- Passes a base servo's torque to the turning inner race of a robot arm's turntable.
- Datum: the common axis of servo and bearing.
- Below: a servo horn of Ø20 with four M3 threads on a Ø14 circle. It has no centre screw, so it can slide on its spline.
- Above: the inner race, bore 75, outside 82, clamped by four M3 screws on a Ø72 circle. Their shanks touch the bore.
- Horn and race must run true to each other.
- With the horn fully down on its spline, 2.0 lies between its face and the race. The horn may ride higher, but must never push the race up.
- A fixed ring with a bore of 84 surrounds this part.
- Torque: 2 N m at stall. Dry indoor use.
- 1,000 needed yearly.

This disc sets how true the turntable runs, so its eight screw holes matter most. They are cut small by laser, then drilled to 3.1 mm in one jig. The M3 screws have 0.05 mm of play all round and act as dowels. The outer four touch the race's bore, so horn and race share one centre.

The sheet is 1.5 mm 5052-H32 aluminium. In the 2.0 mm between seated horn and race, that leaves 0.5 mm for the horn to float on its spline, so the bearing alone sets the height.

It is strong enough. At stall each horn screw carries 2 / (4 × 0.007) = 71 N, or 16 MPa on the hole's wall.

The outside is 82 mm, the same as the inner race, which it backs fully, and 1 mm clear of the fixed ring. An 8 mm hole is cut in the middle. The disc is anodised.

The model, in FreeCAD:

```python
"""Lower disc."""

import FreeCAD as App
import Part
from FreeCAD import Vector
from math import cos, radians, sin

THIN_SHEET = 1.5
M3 = 3
CENTRE_HOLE = 8  # the arm's usual hole over a horn's middle; this horn has no centre screw, so that it can float
HORN_PCD = 14
DISC_D = 82
RACE_BORE = 75
INNER_PCD = RACE_BORE - M3
JIG_HOLE = 3.1  # in the lower disc, drilled in one jig: the screws are the dowels on which horn and inner race run true


def polar(r, angle):
    return r * cos(radians(angle)), r * sin(radians(angle))


def four(pcd, start=0):
    """Four places on a circle."""
    return [polar(pcd / 2, start + 90 * k) for k in range(4)]


def holes(places, d):
    """Round holes through the sheet."""
    return [Part.makeCylinder(d / 2, THIN_SHEET + 2, Vector(x, y, -1)) for x, y in places]


disc = Part.makeCylinder(DISC_D / 2, THIN_SHEET)
disc = disc.cut(holes([(0, 0)], CENTRE_HOLE))
disc = disc.cut(holes(four(INNER_PCD) + four(HORN_PCD), JIG_HOLE))

result = disc
Part.show(result)
```
